Top shell of a 138 g toy quadcopter; children lift it by the sensor turret (1.4 N). Datum: seam plane z 0, y aft, origin amid the rotors; mm.

- Seam, right half (x,y,radius): (13.6,-68,6) (26.2,-58.2,4) (29.1,-35,60) (30.7,-11,3) (26.9,-4.5,-3) (24.7,69,14); mirrored.
- Four arm covers, top z 3.7: tangents round R9.25 at (±48.97,±54.85) and two R3 circles 38 inboard, 8.2 each side of an axis 33° from x.
- Side windows: (13.5,-64,1.1) (23.8,-55.6,4) (25.7,-38.3,2.5) (19.6,-38.4,3) (15.6,-51,40); mirrored.
- Turret neck: Ø26 at (0,-15), foot z 11.5; screws Ø1.4 at (±8.2,-18), peg Ø1.6 at (0,-4.1); its plug, 6 wide, passes.
- Power button: Ø6 at (0,7), flange Ø8 up to z 9.6, never pressed by the shell.
- Body screws Ø1.7 from below: (±8.2,-46.8) (±24,-17) (±18.4,51.6); sockets Ø3.35, floor z 2.5.
- Leads reach z 10; blades sweep above z 16.
- Easily seen in grass.
- 200,000 yearly.

The shell has to join many neighbours, weigh little and be seen. I mould it in ABS with a 0.9 mm wall and spray the outside red.

The roof rises to 12.3 mm above the seam. That clears the leads below and stays under the blades. Its sides follow the seam's changing width.

The turret sits in a 26.2 mm recess on a pad 28 mm across, so the neck is located by its rim and the screws only clamp. An 11 x 17 mm opening passes the plug, and the peg's hole fixes the direction.

A collar with a 6.3 mm hole guides the button. The 8 mm flange cannot pass it, and 0.6 mm between flange and collar keeps the shell from pressing the switch.

Six bosses, 3.2 mm at their ends, enter the body's sockets and so line up the two shells. Each is cored up to the roof, because a solid boss would leave a sink mark in the visible surface.

CAD program (CadQuery, mm):

```python
"""Canopy. Here the seam lies at z = 25, so heights are 25 more than in the brief; x and y are the same."""

from functools import cache
from math import acos, atan2, cos, degrees, dist, hypot, pi, radians, sin, tan
import cadquery as cq

ROTOR_X, ROTOR_Y = 80, 75
SWEEP = 33  # open arms, from the x axis
ARM_L = 37  # fold pivot to rotor
PIVOT_X, PIVOT_Y = ROTOR_X - ARM_L * cos(radians(SWEEP)), ROTOR_Y - ARM_L * sin(radians(SWEEP))
CORNERS = {"front left": (-1, -1), "front right": (1, -1), "rear left": (-1, 1), "rear right": (1, 1)}
SPLIT = 25  # seam between the black and the red mouldings
BODY_WALL = 0.9
DRAFT, RIB_DRAFT = 1, 0.55
SMALL_CLEAR = 1.6
BODY_PILOT = 1.35
KEY_D = 1.6  # pegs that clock a part
NOSE_Y, TAIL_Y = -68, 69
RIM = [(13.6, NOSE_Y, 6), (26.2, -58.2, 4), (29.1, -35, 60), (30.7, -11, 3), (26.9, -4.5, -3), (24.7, TAIL_Y, 14)]
BODY_SCREWS = [(8.2, -46.8), (24, -17), (18.4, 51.6)]
SPIGOT_D = 3.2
SPIGOT_Z = 27.5
CANOPY = [
    (NOSE_Y, 26.2, 1.2, 27.2, 12, 27.3, 27.4, 27.5),
    (-66.5, 26.4, 1.6, 27.6, 12, 27.8, 28.3, 28.5),
    (-62, 26.8, 1.7, 28.3, 12, 29.4, 30.2, 30.4),
    (-56, 27.6, 1.3, 29.7, 12.1, 31.4, 32.4, 32.7),
    (-48, 29.8, 1.5, 32, 12.6, 33.7, 34.7, 35),
    (-40, 30.9, 1.7, 33.3, 13.7, 35.3, 36, 36.5),
    (-31, 31.3, 2, 33.9, 15.4, 36.2, 36.5, 37.2),
    (-22.5, 31.2, 2.4, 34.2, 15.5, 36.6, 36.75, 37.3),
    (-18.5, 30.6, 7, 35.7, 15, 36.75, 36.85, 37.3),
    (-12, 29.2, 9.6, 36.5, 14, 36.9, 36.95, 37.3),
    (-3, 30.4, 6.6, 36.6, 14, 36.9, 36.95, 37.3),
    (40, 30.6, 5.9, 36.6, 13, 36.9, 36.95, 37.3),
    (54, 30.6, 6, 36.5, 12, 36.8, 36.85, 37.2),
    (60, 30.4, 6.4, 36.2, 11, 36.55, 36.65, 37.1),
    (64, 30, 5.4, 35, 9, 35.65, 35.85, 36.5),
    (67, 28.8, 4.2, 32.7, 7, 33.7, 34, 34.7),
    (TAIL_Y, 27, 2.6, 28.8, 4.5, 29.7, 30, 30.5),
]
SIDE_LEAN, END_LEAN, CREASE_W = 0.06, 0.05, 1.5
WINDOW = [(13.5, -64, 1.1), (23.8, -55.6, 4), (25.7, -38.3, 2.5), (19.6, -38.4, 3), (15.6, -51, 40)]
BUTTON_Y = 7
BUTTON_D = 6
BUTTON_Z = 28.8
BUTTON_COLLAR_Z = 35.2
STUB_R = 9.25
COVER_TOP_Z = 28.7
STUB = [(0, 0, STUB_R), (-38, 8.2, 3), (-38, -8.2, 3)]
TURRET_Y = -15
NECK_D = 26
NECK_Z = 36.5
NECK_SCREW = (8.2, -3)
NECK_KEY = (0, 10.9)


def discs(corners):
    """The circles that round a counter-clockwise polygon of (x, y, radius); a negative radius marks an inside corner."""
    out = []
    for before, (x, y, r), after in zip(corners[-1:] + corners, corners, corners[1:] + corners[:1]):
        a = (cq.Vector(x, y) - cq.Vector(*before[:2])).normalized()
        b = (cq.Vector(*after[:2]) - cq.Vector(x, y)).normalized()
        centre = cq.Vector(x, y) + cq.Vector(-a.y - b.y, a.x + b.x) * (r / (1 + a.dot(b)))
        out.append((centre.x, centre.y, r))
    return out


def belt(circles, z=0, inset=0):
    """The outline of tangents and arcs that runs counter-clockwise round circles (x, y, radius)."""
    circles = [(x, y, r - inset) for x, y, r in circles]
    normals = [atan2(b[1] - a[1], b[0] - a[0]) - acos((a[2] - b[2]) / dist(a[:2], b[:2])) for a, b in zip(circles, circles[1:] + circles[:1])]
    on = lambda c, angle: cq.Vector(c[0] + c[2] * cos(angle), c[1] + c[2] * sin(angle), z)
    edges = []
    for k, c in enumerate(circles):
        start, end = normals[k - 1], normals[k]
        turn = (end - start) % (2 * pi) if c[2] > 0 else -((start - end) % (2 * pi))
        edges += [
            cq.Edge.makeThreePointArc(on(c, start), on(c, start + turn / 2), on(c, end)),
            cq.Edge.makeLine(on(c, end), on(circles[(k + 1) % len(circles)], end)),
        ]
    return cq.Wire.assembleEdges(edges)


def both_sides(half):
    return discs(half + [(-x, y, r) for x, y, r in reversed(half)])


def pairs(*places):
    return [(side * x, y) for x, y in places for side in (-1, 1)]


def lean(height, draft=DRAFT):
    return abs(height) * tan(radians(draft))


def drafted(circles, z0, z1, inset=0, draft=DRAFT):
    """An extrusion of a belt that narrows from z0 toward z1."""
    return cq.Solid.makeLoft([belt(circles, z0, inset), belt(circles, z1, inset + lean(z1 - z0, draft))], True)


def pin(d, z0, z1, draft=RIB_DRAFT, at=(0, 0)):
    """A round boss or core pin, d across at z0, that narrows toward z1; with a negative draft it widens."""
    base, up = cq.Vector(*at, z0), cq.Vector(0, 0, 1)
    if draft:
        solid = cq.Solid.makeCone(d / 2, d / 2 - lean(z1 - z0, draft), z1 - z0, base, up)
    else:
        solid = cq.Solid.makeCylinder(d / 2, z1 - z0, base, up)
    return cq.Workplane(obj=solid)


def pivot(corner):
    """The frame of an open arm."""
    sx, sy = CORNERS[corner]
    angle = degrees(atan2(sy * sin(radians(SWEEP)), sx * cos(radians(SWEEP))))
    return cq.Location(cq.Vector(sx * PIVOT_X, sy * PIVOT_Y, 0), cq.Vector(0, 0, 1), angle)


def smooth(table, at):
    """The row of a table at a value of its first column, on curves that never overshoot."""
    k = max(0, min(sum(row[0] <= at for row in table) - 1, len(table) - 2))
    rate = lambda i, c: (table[i + 1][c] - table[i][c]) / (table[i + 1][0] - table[i][0])

    def slope(i, c):
        p, q = rate(max(i - 1, 0), c), rate(min(i, len(table) - 2), c)
        return 2 * p * q / (p + q) if p * q > 0 else 0

    h = table[k + 1][0] - table[k][0]
    t = (at - table[k][0]) / h
    return [(1 + 2 * t) * (1 - t) ** 2 * table[k][c] + t * (1 - t) ** 2 * h * slope(k, c) + t * t * (3 - 2 * t) * table[k + 1][c] + t * t * (t - 1) * h * slope(k + 1, c) for c in range(1, len(table[0]))]


@cache
def rim_table():
    """(y, half width) along the seam."""
    points = {(round(p.y, 3), round(p.x, 3)) for e in belt(both_sides(RIM)).Edges() for p in e.positions([k / 12 for k in range(13)]) if p.x > 11}
    return sorted(dict(sorted(points)).items())


def canopy_corners(y):
    """The corners (x, z) of the canopy's right half at y, from the seam to the crown."""
    side_z, bevel_w, bevel_z, middle, foot_z, crease_z, crown_z = smooth(CANOPY, y)
    width = smooth(rim_table(), y)[0]
    edge = width - bevel_w
    middle = min(middle, edge - 2 * CREASE_W)
    panel = ((edge + middle + CREASE_W) / 2, bevel_z + 0.62 * (foot_z - bevel_z))
    return [(width, SPLIT), (width - SIDE_LEAN * (side_z - SPLIT), side_z), (edge, bevel_z), panel, (middle + CREASE_W, foot_z), (middle, crease_z), (0, 2 * crown_z - crease_z)]


def canopy_section(y, wall):
    """The canopy's section at y, a wall's thickness inside its skin, with rounded corners; it runs on below the seam."""
    near = [(canopy_corners(y + wall * sin(radians(a))), wall * cos(radians(a))) for a in (range(-90, 91, 15) if wall else [0])]
    inward = [(1.05, 0), (1.05, 0.65), (0.6, 1.05), (0.45, 1), (0.45, 1), (0.45, 1), (0, 1)]
    half = [(min(row[k][0] - t * kx for row, t in near), min(row[k][1] - t * kz for row, t in near)) for k, (kx, kz) in enumerate(inward)]
    under = 2 + wall
    half[0] = (half[0][0] + SIDE_LEAN * under, SPLIT - under)
    points = [cq.Vector(x, y * (1 - END_LEAN * (z - SPLIT) / TAIL_Y), z) for x, z in half + [(-x, z) for x, z in half[-2::-1]]]
    shares = [(0.25, 0.36), (0.3, 0.25), (0.7, 0.8), (0.15, 0.3), (0.3, 0.05), (0.9, 0.9)]  # how much of its two sides each corner's round takes
    shares += [share[::-1] for share in shares[-2::-1]]
    edges, last = [], points[0]
    for before, corner, after, (a, b) in zip(points, points[1:], points[2:], shares):
        start, end = corner + (before - corner) * a, corner + (after - corner) * b
        edges += [cq.Edge.makeLine(last, start), cq.Edge.makeBezier([start, corner, end])]
        last = end
    return cq.Wire.assembleEdges(edges + [cq.Edge.makeLine(last, points[-1]), cq.Edge.makeLine(points[-1], points[0])])


@cache
def canopy_form(wall=0.0):
    """The canopy's skin, or what lies a wall inside it, lofted through sections that stand closer where the shape turns."""
    y0, y1 = NOSE_Y + wall + 0.1, TAIL_Y - wall - 0.1
    run, last = [(0, y0)], canopy_corners(y0 - wall)
    for k in range(1, 401):
        y = y0 + (y1 - y0) * k / 400
        now = canopy_corners(y + wall * (k / 200 - 1))
        run.append((run[-1][0] + hypot((y1 - y0) / 400, 0.8 * max(dist(a, b) for a, b in zip(last[:3], now[:3]))), y))
        last = now
    return cq.Solid.makeLoft([canopy_section(smooth(run, run[-1][0] * k / 63)[0], wall) for k in range(64)])


def cover_notches():
    notch = drafted(STUB, SPLIT - 1, COVER_TOP_Z + 0.05, -0.15)
    return cq.Workplane(obj=cq.Compound.makeCompound([notch.moved(pivot(c)) for c in CORNERS]))


def neck_seat():
    return pin(NECK_D + 0.2, NECK_Z, NECK_Z + 3, 0, (0, TURRET_Y))


def roof_over(at):
    """The plane that touches the canopy's inner skin over a place."""
    form = canopy_form(BODY_WALL)
    inside = cq.Edge.makeLine(cq.Vector(*at, SPLIT), cq.Vector(*at, 50)).intersect(form)
    hit = cq.Vector(*at, max(v.Z for v in inside.Vertices()))
    roof = form.facesIntersectedByLine((*at, 50), (0, 0, -1))[0]
    return cq.Plane(origin=hit, normal=roof.normalAt(hit))


window = cq.Workplane(obj=drafted(discs(WINDOW), SPLIT + 1, 40, 0, 0))

canopy = (
    cq.Workplane(obj=canopy_form())
    .cut(cq.Workplane(obj=canopy_form(BODY_WALL)))
    .intersect(cq.Workplane("XY", origin=(0, 0, SPLIT)).box(200, 200, 50, centered=(True, True, False)))
    .cut(cover_notches())
    .cut(window)
    .cut(window.mirror("YZ"))
)

# seat of the turret, with its screws, the hole of the neck's key and the way for its plug
neck_holes = (
    cq.Workplane("XY", origin=(0, TURRET_Y, NECK_Z))
    .sketch()
    .rect(11, 17)
    .vertices()
    .fillet(3)
    .reset()
    .push(pairs(NECK_SCREW))
    .circle(SMALL_CLEAR / 2)
    .reset()
    .push([NECK_KEY])
    .circle(KEY_D / 2 + 0.1)
    .reset()
    .finalize()
    .extrude(-3)
)
canopy = (
    canopy.union(pin(NECK_D + 2, NECK_Z - BODY_WALL, NECK_Z + 0.1, 0, (0, TURRET_Y)))
    .cut(neck_seat())
    .cut(neck_holes)
)

# collar that finds and guides the power button
canopy = (
    canopy.union(pin(BUTTON_D + 2.4, BUTTON_COLLAR_Z, NECK_Z, 0, (0, BUTTON_Y)))
    .cut(pin(BUTTON_D + 0.3, BUTTON_Z, 40, 0, (0, BUTTON_Y)))
    .cut(pin(BUTTON_D + 1.1, BUTTON_COLLAR_Z, BUTTON_COLLAR_Z + 0.8, 30, (0, BUTTON_Y)))
)

# short screw bosses, cored to the roof so that it doesn't sink; their ends enter the lower body's wells
for at in pairs(*BODY_SCREWS):
    boss = pin(SPIGOT_D, SPIGOT_Z, 39, -RIB_DRAFT, at).intersect(cq.Workplane(obj=canopy_form(BODY_WALL / 2)))
    under_roof = cq.Workplane(roof_over(at)).workplane(offset=0.1 - 30).box(40, 40, 30, centered=(True, True, False))
    core = pin(BODY_PILOT + 0.05, SPIGOT_Z, 39, at=at).intersect(under_roof)
    canopy = canopy.union(boss).cut(core)

result = canopy
```
